Hold a ceramic discharge plate, 90 x 70 x 1 mm with 3.5 kV on its face, against an earthed heat sink that may reach 90 °C. 8,000 a year, in ozone.

Datum: the sink's mounting plane, behind the plate's centre; x along the air stream, y up, z towards the plate's face.

- Sink: a land 74 x 54 rises to z 3 and carries the plate; M3 threads at x ±31, y −48.
- Below: four posts with tops at y −84, for 2.9 mm screws at x ±30, z −8 and 26.
- Contact spring: seat at z 13, 2.9 mm screw at y −43, and a 2 mm locating hole at y −49.8, all at x 0. It presses the plate's middle with 5 N.
- An earthed cover lies at z 44, a roof at y 72.

Once the cover is off, and its roof with it, the plate must come out upward without tools.

At 90 °C ABS softens, so this is glass-filled, flame-retardant PBT, injection moulded. It is a frame on two feet, with walls of 2.5 mm. The sink's land reaches through a window of 74.8 x 54.8 mm, so the plate rests on metal and not on plastic.

The pocket has 0.4 mm of play round the plate. Four lips stand 1.3 mm in front of its face. The top rim is low, level with that face, so it holds the plate by its 1 mm of thickness. A nail in the 24 mm notch lifts the plate over the rim, still under the lips, and it slides out upward.

The spring sits on a boss 13 mm high, and a peg beside it stops it from turning. The boss's pilot ends 2.5 mm short of the sink, so solid PBT separates screw and earth. Gussets up to 24 mm deep stiffen the frame above its feet.

The model, in FreeCAD:

```python
"""Plate holder. A frame on two feet. The heat sink's land reaches through it from behind, and the plate slides in from above, under four lips.
It drops behind the low top rim; lifted there by a nail, it pulls out again."""

import math

import FreeCAD as App
import Part
from FreeCAD import Vector

SHEET = 1
FLOOR = 10
VENT_Z = 145
DRAFT = 1
CASE_H = 42
POST_PITCH = 60
POST_SPAN = 34
POST_D = 6.4
POST_H = 8
POSTS = [(x * POST_PITCH / 2, y * POST_SPAN / 2) for x in (-1, 1) for y in (-1, 1)]
SUPPLY_X = 47
PLATE_L = 90
PLATE_W = 70
PLATE_T = 1
PLATE_BORDER = 8
FIELD_L, FIELD_W = PLATE_L - 2 * PLATE_BORDER, PLATE_W - 2 * PLATE_BORDER  # electrodes and the sink's land: 17 of ceramic lie between the poles
CELL_X = 38  # from the middle to the back of each holder
LAND = 3
FLANGE_Y = -48
SINK_SCREWS = [(x, FLANGE_Y) for x in (-31, 31)]
HOLDER_WALL, HOLDER_DRAFT, GUSSET = 2.5, 0.5, 24
HOLDER_FOOT, HOLDER_SOLE, HOLDER_TOE = 20, 2.7, 6
HOLDER_SCREWS = [(x, SUPPLY_X - CELL_X + y) for x, y in POSTS]
HOLDER_L, HOLDER_BOTTOM = POST_PITCH + HOLDER_FOOT, FLOOR + SHEET + CASE_H + POST_H - VENT_Z
PLATE_PLAY, PLATE_LIFT, RIM_H, NAIL_NOTCH = 0.4, 1.3, 7, 24
LIP_L, LIP_W, LIP_PITCH = 10, 2.5, 36
POCKET_L, POCKET_W = PLATE_L + 2 * PLATE_PLAY, PLATE_W + 2 * PLATE_PLAY
BOSS_Y, BOSS_H, BOSS_PILOT = -43, 13, 2.4
SCREW_CLEAR, PEG_D, PEG_Y = 3.4, 2, -6.8
X, Y, Z = Vector(1, 0, 0), Vector(0, 1, 0), Vector(0, 0, 1)


def centred_box(length, width, height, base):
    """Box standing on the centre of its base."""
    return Part.makeBox(length, width, height, base - Vector(length / 2, width / 2, 0))


def drafted_box(length, width, height, taper, base):
    """Box standing on the centre of its base, or hanging from it if the height is negative. Its sides lean inwards by the taper."""
    x, y, h = length / 2, width / 2, abs(height)
    inset = h * math.tan(math.radians(taper))
    wedge = Part.makeWedge(-x, 0, -y, inset - y, inset - x, x, h, y, y - inset, x - inset)
    return wedge.rotated(Vector(0, 0, 0), X, math.copysign(90, height)).translated(base)


def lip_windows():
    """Openings through which the mould forms the underside of the holder's four lips."""
    return [
        drafted_box(
            LIP_W + 0.8,
            LIP_L + 0.8,
            LAND + PLATE_T + PLATE_LIFT,
            3,
            Vector(x * (POCKET_L - LIP_W) / 2, y * LIP_PITCH / 2, 0),
        )
        for x in (-1, 1)
        for y in (-1, 1)
    ]


def foot_holes():
    return [
        Part.makeCylinder(SCREW_CLEAR / 2, 2 * HOLDER_WALL, Vector(x, HOLDER_BOTTOM, z), Y)
        for x, z in HOLDER_SCREWS
    ]


middle, high = SUPPLY_X - CELL_X, -POCKET_W / 2 - HOLDER_BOTTOM

# gussets
slope = Part.Face(
    Part.makePolygon(
        [
            Vector(-HOLDER_L, HOLDER_BOTTOM + 6, GUSSET),
            Vector(-HOLDER_L, -POCKET_W / 2 - 1, HOLDER_WALL),
            Vector(-HOLDER_L, 0, HOLDER_WALL),
            Vector(-HOLDER_L, 0, GUSSET),
            Vector(-HOLDER_L, HOLDER_BOTTOM + 6, GUSSET),
        ]
    )
).extrude(Vector(2 * HOLDER_L, 0, 0))
parts = []
for side in (-1, 1):
    base = Vector(side * (HOLDER_L / 2 - HOLDER_WALL), HOLDER_BOTTOM + high / 2, 0)
    parts.append(drafted_box(HOLDER_WALL, high, GUSSET, HOLDER_DRAFT, base).cut(slope))

below = centred_box(2 * HOLDER_L, 2 * HOLDER_SOLE, 2 * HOLDER_L, Vector(0, HOLDER_BOTTOM - HOLDER_SOLE, -HOLDER_L))
for reach in (middle + POST_SPAN / 2 + HOLDER_TOE, middle - POST_SPAN / 2 - HOLDER_TOE):  # between the feet lies room for the lead's connector
    for side in (-1, 1):
        base = Vector(side * POST_PITCH / 2, HOLDER_BOTTOM, 0)
        parts.append(drafted_box(HOLDER_FOOT, 2 * HOLDER_SOLE, reach, HOLDER_DRAFT, base).cut(below))

plate = centred_box(HOLDER_L, high, HOLDER_WALL, Vector(0, HOLDER_BOTTOM + high / 2, 0))

# frame, with a quarter of a cone at each corner
frame = drafted_box(POCKET_L + 2 * HOLDER_WALL, POCKET_W + 2 * HOLDER_WALL, RIM_H, DRAFT, Vector(0, 0, 0))
corner_top = HOLDER_WALL - RIM_H * math.tan(math.radians(DRAFT))
for x, y, angle in ((1, 1, 0), (-1, 1, 90), (-1, -1, 180), (1, -1, 270)):
    centre = Vector(x * POCKET_L / 2, y * POCKET_W / 2, 0)
    square = Part.makeBox(2 * HOLDER_WALL, 2 * HOLDER_WALL, RIM_H, centre)
    rounded = Part.makeCone(HOLDER_WALL, corner_top, RIM_H, centre, Z, 90)
    frame = frame.cut(square.rotated(centre, Z, angle)).fuse(rounded.rotated(centre, Z, angle))
frame = frame.removeSplitter()

holder = plate
for part in parts + [frame]:
    holder = holder.fuse(part)
holder = holder.removeSplitter()

# towards +z, the side of the plate's face, the pocket and the nail's notch widen and the lips narrow
pocket = drafted_box(POCKET_L, POCKET_W, RIM_H, -DRAFT, Vector(0, 0, HOLDER_WALL))
for x in (-1, 1):
    for y in (-1, 1):
        base = Vector(x * POCKET_L / 2, y * LIP_PITCH / 2, HOLDER_WALL)
        pocket = pocket.cut(drafted_box(2 * LIP_W, LIP_L, RIM_H, DRAFT, base))
notch = drafted_box(NAIL_NOTCH, 4 * HOLDER_WALL, RIM_H, -DRAFT, Vector(0, POCKET_W / 2, HOLDER_WALL))
entry = centred_box(POCKET_L + 0.4, 4 * HOLDER_WALL, RIM_H, Vector(0, POCKET_W / 2, LAND + PLATE_T))
field = centred_box(FIELD_L + 2 * PLATE_PLAY, FIELD_W + 2 * PLATE_PLAY, HOLDER_WALL, Vector(0, 0, 0))
sink_holes = [Part.makeCylinder(SCREW_CLEAR / 2, HOLDER_WALL, Vector(x, y, 0)) for x, y in SINK_SCREWS]
for tool in [pocket, notch, entry, field] + lip_windows() + foot_holes() + sink_holes:
    holder = holder.cut(tool)

boss, peg = Vector(0, BOSS_Y, 0), Vector(0, BOSS_Y + PEG_Y, 0)
holder = (
    holder
    .fuse(Part.makeCone(POST_D / 2 + 0.2, POST_D / 2, BOSS_H, boss))
    .fuse(Part.makeCone(PEG_D / 2 + 0.7, PEG_D / 2 + 0.5, BOSS_H, peg))
    .fuse(Part.makeCylinder(PEG_D / 2 - 0.1, BOSS_H + 1.5, peg))
    .cut(Part.makeCone(BOSS_PILOT / 2, BOSS_PILOT / 2 + 0.12, BOSS_H, boss + Vector(0, 0, HOLDER_WALL)))
)

result = holder.removeSplitter()
Part.show(result)
```
